Closing the open end of a small motor's steel can, this part carries the rear bearing (3.04 mm across, 1.2 long, its far end 1.3 mm behind the can's rim) and two terminals, 0.3 x 1.5 mm, 3.5 mm either side of the shaft. The can is 12 x 10 mm outside, flat-sided, with a 0.5 mm wall, a notch 1.6 wide and 1.5 deep in its lower flat, and two 1.7 mm side tabs that are bent in to 5 mm from the axis, 0.5 to 1 mm inside the rim. Sprung brushes on the terminals close on a 2.9 mm commutator from 0.95 to 2.15 mm inside the rim and must be held open while it enters; later the 0.97 mm shaft, ending 2 mm behind the rim, is backed by an anvil. Only tags may pass 2.5 mm behind the rim; 200,000 a year.

It has to insulate the terminals, grip metal parts and take staking, so it is moulded in glass-filled nylon. A 1 mm flange covers the rim. A 2 mm spigot fits the can with 0.025 mm a side, and a 1.5 mm key in the notch sets the brushes' angle. Two side notches let the can's tabs bend in behind a ledge on the spigot.

The bearing presses into a 3.0 mm seat, and a 0.2 mm lip is hot staked over it. A boss 5 mm across and 1.1 high gives the seat its depth. Through it runs a 1.3 mm hole, which lets the anvil reach the shaft.

The terminals' slots are 1.46 mm wide, 0.04 tight, and a solid pillar behind each takes the brush's push. Two 1 mm holes, at (2.3, 1.05) and (-2.3, -1.05) from the shaft, admit pointed pins that hold the brushes open.

The model, in build123d:

```python
"""End cap. The shaft's axis is z, with z = 0 at the can's front face: the rim is at z = -14, and the tags point to -z. The can's lower flat is at -y."""

from build123d import *

BODY_W, BODY_H = 12, 10  # N20 section
PRESS = 0.04  # interference of bushes, and of what is pressed into nylon
SLIP = 0.05  # play of pieces that are laid together by hand
CAN_T = 0.5
CAN_L = 14
CAN_BLEND = 1
TAB_L = 1
INDEX_W, INDEX_L, INDEX_R = 1.6, 1.5, 0.4  # a notch in the lower flat keys the cap
BEARING_D, BEARING_L, REAR_BEARING_Z = 3, 1.2, -15.3
CAP_T, CAP_NOTCH_W = 1, 2
CAP_Z = -CAN_L - CAP_T
SPIGOT_L, CAP_WALL, CAP_FLOOR_Z = 2, 0.8, -13.9
CAP_BOSS_D, CAP_BOSS_H, CAP_HOLE = 5, 1.1, 1.3  # through the hole an anvil backs the shaft while its pinion is pressed on
LIP_D = 2.5  # hot staked over the rear bearing
TAG_X, TAG_W = 3.5, 1.5  # N20 solder tags, 1.5 wide and 7 apart
TAG_T = 0.3
SPREADER, SPREADER_D = (2.3, 1.05), 1  # pointed pins through two holes hold the brushes open while the cap goes on


def section(inset=0):
    """The motor's flat-sided section."""
    with BuildSketch() as shape:
        Circle(BODY_W / 2 - inset)
        Rectangle(2 * BODY_W, BODY_H - 2 * inset, mode=Mode.INTERSECT)
        fillet([v for v in shape.vertices() if abs(v.Y) > 1], max(CAN_BLEND - inset, 0.3))
    return shape.sketch


def index(play=0):
    """The notch in the can's rim, or the cap's key in it, on the outside of the lower flat."""
    with BuildSketch(Plane.XZ.offset(BODY_H / 2)) as shape:
        with Locations((0, -CAN_L)):
            Rectangle(INDEX_W - 2 * play, INDEX_L - play, align=(Align.CENTER, Align.MIN))
        fillet(shape.vertices().group_by(Axis.Y)[-1], INDEX_R - play)
    return shape.sketch


def moulded_cap():
    rim, back, ledge = -CAN_L + SPIGOT_L, TAG_X + TAG_T / 2, TAB_L - CAN_L
    key = index(SLIP)
    with BuildPart() as cap:
        with BuildSketch(Plane.XY.offset(CAP_Z)):
            add(section())
        extrude(amount=CAP_T)
        fillet(cap.edges().group_by(Axis.Z)[0], 0.2)
        with BuildSketch(Plane.XY.offset(-CAN_L)):  # spigot
            add(section(CAN_T + SLIP / 2))
        extrude(amount=SPIGOT_L)
        chamfer(cap.edges().group_by(Axis.Z)[-1], 0.2)
        extrude(key, -CAN_T - SLIP)
        with BuildSketch(Plane.XY.offset(CAP_Z)):  # bearing boss
            Circle(CAP_BOSS_D / 2)
        extrude(amount=-CAP_BOSS_H, taper=3)
        with BuildSketch(Plane.XY.offset(CAP_FLOOR_Z)) as room:  # brush room, with a pillar behind each terminal
            add(section(CAN_T + SLIP + CAP_WALL))
            with Locations((back + BODY_W / 2, 0), (-back - BODY_W / 2, 0)):
                Rectangle(BODY_W, CAP_NOTCH_W + 2 * CAP_WALL, mode=Mode.SUBTRACT)
            fillet([v for v in room.vertices() if abs(v.X) > TAG_X], 0.2)
        extrude(amount=rim - CAP_FLOOR_Z, mode=Mode.SUBTRACT)
        with BuildSketch(Plane.XY.offset(ledge)):  # notches for the can's tabs
            Rectangle(2 * BODY_W, CAP_NOTCH_W)
            Rectangle(BODY_W - 2 * TAB_L - 0.3, CAP_NOTCH_W, mode=Mode.SUBTRACT)
        extrude(amount=CAP_Z - ledge, mode=Mode.SUBTRACT)
        with Locations((0, 0, CAP_FLOOR_Z)):  # bearing seat
            CounterBoreHole(CAP_HOLE / 2, BEARING_D / 2, CAP_FLOOR_Z - REAR_BEARING_Z, CAP_FLOOR_Z - CAP_Z + CAP_BOSS_H)
        with BuildSketch(Plane.XY.offset(CAP_FLOOR_Z)):  # terminal slots
            with Locations((TAG_X, 0), (-TAG_X, 0)):
                Rectangle(TAG_T, TAG_W - PRESS)
        extrude(amount=CAP_Z - CAP_FLOOR_Z, mode=Mode.SUBTRACT)
        with Locations(*[(k * SPREADER[0], k * SPREADER[1], CAP_FLOOR_Z) for k in (-1, 1)]):
            Hole(SPREADER_D / 2, CAP_FLOOR_Z - CAP_Z + CAP_BOSS_H)
    return cap.part


LIP_T = CAP_FLOOR_Z - REAR_BEARING_Z - BEARING_L

moulded = moulded_cap()
with BuildPart() as cap:
    add(moulded)
    with BuildSketch(Plane.XY.offset(CAP_FLOOR_Z)):  # the staked lip
        Circle(BEARING_D / 2)
        Circle(LIP_D / 2, mode=Mode.SUBTRACT)
    extrude(amount=-LIP_T)

result = cap.part
```
